The lit propeller on a toy's head turns at 1,200 rpm on an upright shaft, which also carries the lamps' current. Heights are in mm from the shaft's lower end.
- Plastic bearings with 2.15 bores, at 0 to 1.4 and 23.4 to 26.8. The shaft must not lift out of them.
- A clutch collar with a 1.94 bore, fixed at 1.5 to 3.9. Above it a gear with a 2.15 bore turns loose, up to 6.9.
- A coil spring, 4 across, presses the gear down with 3 N and needs a seat at 22.2.
- A bronze wiper rubs at 29.6.
- The propeller's hub, bore 1.99, grips from 40.7 to 47.7. A circuit board's plated hole, 1.95, sits at 48.4 to 50.0.
- The propeller's cap leaves room up to 67.
- A 20 N sideways push at 50.4 must not bend it.
- 200,000 a year.

A push at the blades decides the steel. It acts 23.6 mm above the upper bearing, so a 2 mm shaft sees 20 × 23.6/0.785 = 600 MPa. Soft wire would stay bent. Boron steel heads well while soft, and hardened to about 36 HRC it yields well above that.

One upset flange, 4.4 mm across and 0.9 mm thick, does two jobs. Its lower face seats the spring at 22.2 mm, and its upper face stops 0.3 mm under the bearing, so the shaft cannot be pulled out. Heading forms it from the wire without cutting the rest down to 2 mm.

The shaft is 50.4 mm long, and just passes the board. Knurls under collar, hub and board bite into their bores, so neither glue nor solder is needed there. Nickel plating keeps the wiper's track conductive. Both ends have 0.2 mm chamfers to start the presses.

CAD program (CadQuery, mm):

```python
"""Propeller shaft; its lower end is z = 0. Its flange seats the clutch's spring. The knurls for the collar, and for the propeller's hub and circuit board, are not drawn.
FAN_BEARINGS and BLADE_Z are heights in the toy, where the shaft's lower end lies at 90.6."""

import cadquery as cq

SHAFT_D = 2
SHAFT_CHAMFER = 0.2
SHAFT_HEAD = (4.4, 0.9)
FAN_BEARINGS = (90.6, 114)
FAN_FLOAT = 0.3
BLADE_Z = 141
FAN_FLANGE_Z = FAN_BEARINGS[1] - FAN_FLOAT - SHAFT_HEAD[1]
FAN_SHAFT_LENGTH = BLADE_Z - FAN_BEARINGS[0]

result = (
    cq.Workplane("XY")
    .circle(SHAFT_D / 2)
    .extrude(FAN_SHAFT_LENGTH)
    .faces("<Z or >Z")
    .chamfer(SHAFT_CHAMFER)
    .union(
        cq.Workplane("XY", origin=(0, 0, FAN_FLANGE_Z - FAN_BEARINGS[0]))
        .circle(SHAFT_HEAD[0] / 2)
        .extrude(SHAFT_HEAD[1])
    )
)
```
